- The last gear of a servo and its output shaft; 100,000 a year. Datum: lower face of the toothed rim, z up.
- Pinion: ten teeth, module 0.5, 20 degrees, shift +0.45, 10.5 mm away toward +y, z = 0 to 5.3. Ratio 3.2:1. Its wheel, on the same axis, is 14.4 mm across, z = 5.3 to 7.5.
- Upper bearing: 6 mm bore, z = 8.1 to 10.6; its outer ring is fixed in the cover.
- Lower bearing: 10 mm outside, 2.5 mm wide, from z = -1.7, on a fixed post.
- Cover: 6.2 mm hole, top at z = 11.95.
- Horn, above the cover: 25-tooth V spline, 5.9 mm; M3 screw, entering 5 mm.
- Position sensor: a slit, springy blade, 3 mm wide and 2.08 mm thick, rising on the axis to z = 3.25; it must turn without play.
- Stop pin: 2.02 mm knurled hard shank, 3 mm long, entering from above at radius 5.3, toward -y; its 4 mm head stands on the rim.
- Travel: 60 degrees each way as commanded; the stop pin's head meets the cover at 90. Stall: 2.55 N m, with 102 N on the horn.

Horn, teeth, bearings and sensor must share one axis, so gear and shaft are one piece of 16MnCr5, turned, hobbed and ground on both bearing seats.

The rim has 32 teeth on a 5 mm face and carries 319 N. Below it a 12.4 mm hub takes the lower bearing's outer ring in a 9.995 mm pocket. Above, a 5.994 mm journal slides into the upper bearing, so no press force goes through the balls. A 6.4 mm shoulder stops 0.25 mm short of that bearing for end float. It leaves 0.1 mm to the pinion's wheel and to the stop pin's head, so it can't be thicker.

The spline ends in a 5 mm groove. With the M3 hole inside, this is the weakest section in twist: 2,550 / 21.4 = 119 MPa.

A socket 2 mm wide squeezes the blade's two leaves and takes out its play.

The stop pin's hole leaves 0.85 mm to the tooth roots. With this travel the teeth on that side never mesh, so they stay soft and let the knurl bite.

The model, in build123d:

```python
"""Output gear."""

import math
from build123d import *

CASE_H = 40.5
BOTTOM_H = 5.5
MIDDLE_H = 21.8
SEAM_Z = BOTTOM_H + MIDDLE_H
STAGE_4 = (0.5, 10, 32, 0.02)
PRESSURE_ANGLE = 20
SHIFT = 0.45  # plus on the pinions, minus on the wheels
WHEEL_1_H = 1
WHEEL_4_H = 5
PINION_1_H = 2.2
STUB_PROUD = 0.05  # the train's first wheel lies this far above the bush under it
END_FLOAT = 0.25
BUSH_NOSE_H = 0.3
EDGE_BREAK, BEVEL, LEAD_IN = 0.1, 0.2, 0.3
SPLINE_TEETH, SPLINE_D, SPLINE_ROOT_D, SPLINE_TIP_W, SPLINE_ROOT_W = 25, 5.9, 5.2, 0.1, 0.05
SPLINE_H, SPLINE_BEVEL = 3.9, 0.55
HORN_SCREW_D, HORN_THREAD_L, HORN_CORE_D, HORN_CORE_L, HORN_SINK_D = 3, 5, 2.5, 6.5, 3.5
BEARING_BORE_D, BEARING_D, BEARING_W = 6, 10, 2.5  # two MR106
HUB_D, HUB_H = 12.4, 1.7  # under the wheel, round the lower bearing
SHOULDER_D, RELIEF_D, RELIEF_H = 6.4, 9, 0.2
JOURNAL_D = BEARING_BORE_D - 0.006
POCKET_D = BEARING_D - 0.005
RUN_OUT_D, RUN_OUT_W, RUN_OUT_SINK = 5, 0.5, 0.4  # groove in which the spline's teeth end; its lower wall lies this far under the cover's top
SOCKET_W, SOCKET_L, SOCKET_H = 2, 4, 2.5  # takes the potentiometer's blade
STOP_R = 5.3
STOP_HOLE_D = 2
STOP_HOLE_L = 3.3
DECK_SINK = 2.3  # the face of the deck under the gears lies this far below the case's seam
BEARING_LIP = 1.35
DECK_Z = SEAM_Z - DECK_SINK
WHEEL_1_Z = DECK_Z + BUSH_NOSE_H + STUB_PROUD
PINION_3_Z = WHEEL_1_Z + WHEEL_1_H + PINION_1_H
OUTPUT_Z = PINION_3_Z
UPPER_BEARING_Z = CASE_H - BEARING_LIP - BEARING_W
SHOULDER_H = UPPER_BEARING_Z - END_FLOAT - OUTPUT_Z
JOURNAL_H = CASE_H - RUN_OUT_SINK - OUTPUT_Z
OUTPUT_H = CASE_H + SPLINE_H - OUTPUT_Z
UP = (Align.CENTER, Align.CENTER, Align.MIN)
DOWN = (Align.CENTER, Align.CENTER, Align.MAX)


def level(z):
    return Plane.XY.offset(z)


def bevel(d, z, size, up=True):
    """To be turned about z and cut away: a chamfer on the end at z of a round of diameter d."""
    back = -2 * size if up else 2 * size
    with BuildSketch(Plane.XZ) as section:
        Polygon((d / 2 - size, z), (d / 2 + size, z), (d / 2 + size, z + back), align=None)
    return section.sketch


def countersink(d, z, size, up=True):
    """Likewise for the mouth at z of a bore of diameter d."""
    depth = -2 * size if up else 2 * size
    with BuildSketch(Plane.XZ) as section:
        Polygon((d / 2 - size, z), (d / 2 + size, z), (d / 2 - size, z + depth), align=None)
    return section.sketch


def tip_d(module, teeth, shift):
    return module * (teeth + 2 + 2 * shift)


def root_d(module, teeth, shift):
    return module * (teeth - 2.5 + 2 * shift)


def tooth_outline(module, teeth, shift=0.0, backlash=0.0, tip=None, inset=0.0):
    """Involute teeth, the first on +x. tip: the diameter that they are turned down to; inset: taken off all round."""
    pressure = math.radians(PRESSURE_ANGLE)
    base = module * teeth / 2 * math.cos(pressure)
    root, top = root_d(module, teeth, shift) / 2 - inset, (tip or tip_d(module, teeth, shift)) / 2 - inset
    thickness = module * (math.pi / 2 + 2 * shift * math.tan(pressure)) - backlash - 2 * inset

    def point(radius, tooth, side):
        roll = math.acos(min(base / radius, 1))
        half = thickness / (module * teeth) + math.tan(pressure) - pressure - math.tan(roll) + roll
        angle = 2 * math.pi * tooth / teeth + side * half
        return radius * math.cos(angle), radius * math.sin(angle)

    radii = (root, (root + top) / 2, top)
    with BuildSketch() as outline:
        with BuildLine():
            for k in range(teeth):
                ThreePointArc(*[point(r, k, -1) for r in radii])
                ThreePointArc(point(top, k, -1), point(top, k, 0), point(top, k, 1))
                ThreePointArc(*[point(r, k, 1) for r in radii[::-1]])
                ThreePointArc(point(root, k, 1), point(root, k + 0.5, 0), point(root, k + 1, -1))
        make_face()
    return outline.sketch


def wheel_teeth(stage, tip=None):
    return tooth_outline(stage[0], stage[2], -SHIFT, stage[3], tip)


def spline_corners():
    """Straight-flanked V teeth, from the tip of the one on +x round to it again."""
    pitch, tip, root = 2 * math.pi / SPLINE_TEETH, SPLINE_TIP_W / SPLINE_D, SPLINE_ROOT_W / SPLINE_ROOT_D
    gap = ((SPLINE_D, tip), (SPLINE_ROOT_D, pitch / 2 - root), (SPLINE_ROOT_D, pitch / 2 + root), (SPLINE_D, pitch - tip))
    return [(d / 2 * math.cos(k * pitch + angle), d / 2 * math.sin(k * pitch + angle)) for k in range(SPLINE_TEETH) for d, angle in gap]


floor = BEARING_W + RELIEF_H - HUB_H
with BuildPart() as gear:
    extrude(wheel_teeth(STAGE_4), amount=WHEEL_4_H)
    Cylinder(SHOULDER_D / 2, SHOULDER_H, align=UP)
    Cylinder(JOURNAL_D / 2, JOURNAL_H, align=UP)
    chamfer(gear.edges().sort_by(Axis.Z)[-1], EDGE_BREAK)
    Cylinder(RUN_OUT_D / 2, OUTPUT_H, align=UP)
    with BuildSketch(level(OUTPUT_H)):
        Polygon(*spline_corners(), align=None)
    extrude(amount=JOURNAL_H + RUN_OUT_W - OUTPUT_H)
    revolve(bevel(SPLINE_D, OUTPUT_H, SPLINE_BEVEL), axis=Axis.Z, mode=Mode.SUBTRACT)
    with Locations((0, 0, OUTPUT_H)):
        Cylinder(HORN_SCREW_D / 2, HORN_THREAD_L, align=DOWN, mode=Mode.SUBTRACT)
        Cylinder(HORN_CORE_D / 2, HORN_CORE_L, align=DOWN, mode=Mode.SUBTRACT)
    revolve(countersink(HORN_SCREW_D, OUTPUT_H, (HORN_SINK_D - HORN_SCREW_D) / 2), axis=Axis.Z, mode=Mode.SUBTRACT)
    Cylinder(HUB_D / 2, HUB_H, align=DOWN)
    with Locations((0, 0, -HUB_H)):
        Cylinder(POCKET_D / 2, BEARING_W, align=UP, mode=Mode.SUBTRACT)
        Cylinder(RELIEF_D / 2, BEARING_W + RELIEF_H, align=UP, mode=Mode.SUBTRACT)
    revolve(countersink(POCKET_D, -HUB_H, LEAD_IN, up=False), axis=Axis.Z, mode=Mode.SUBTRACT)
    with BuildSketch(level(floor)):
        SlotOverall(SOCKET_L, SOCKET_W)
    extrude(amount=SOCKET_H, mode=Mode.SUBTRACT)
    chamfer(gear.faces().filter_by(Plane.XY).filter_by_position(Axis.Z, floor - EDGE_BREAK, floor + EDGE_BREAK)[0].inner_wires()[0].edges(), LEAD_IN)
    with Locations((0, -STOP_R, WHEEL_4_H)):
        Cylinder(STOP_HOLE_D / 2, STOP_HOLE_L, align=DOWN, mode=Mode.SUBTRACT)
        Cone(STOP_HOLE_D / 2, STOP_HOLE_D / 2 + BEVEL, BEVEL, align=DOWN, mode=Mode.SUBTRACT)

result = gear.part
```
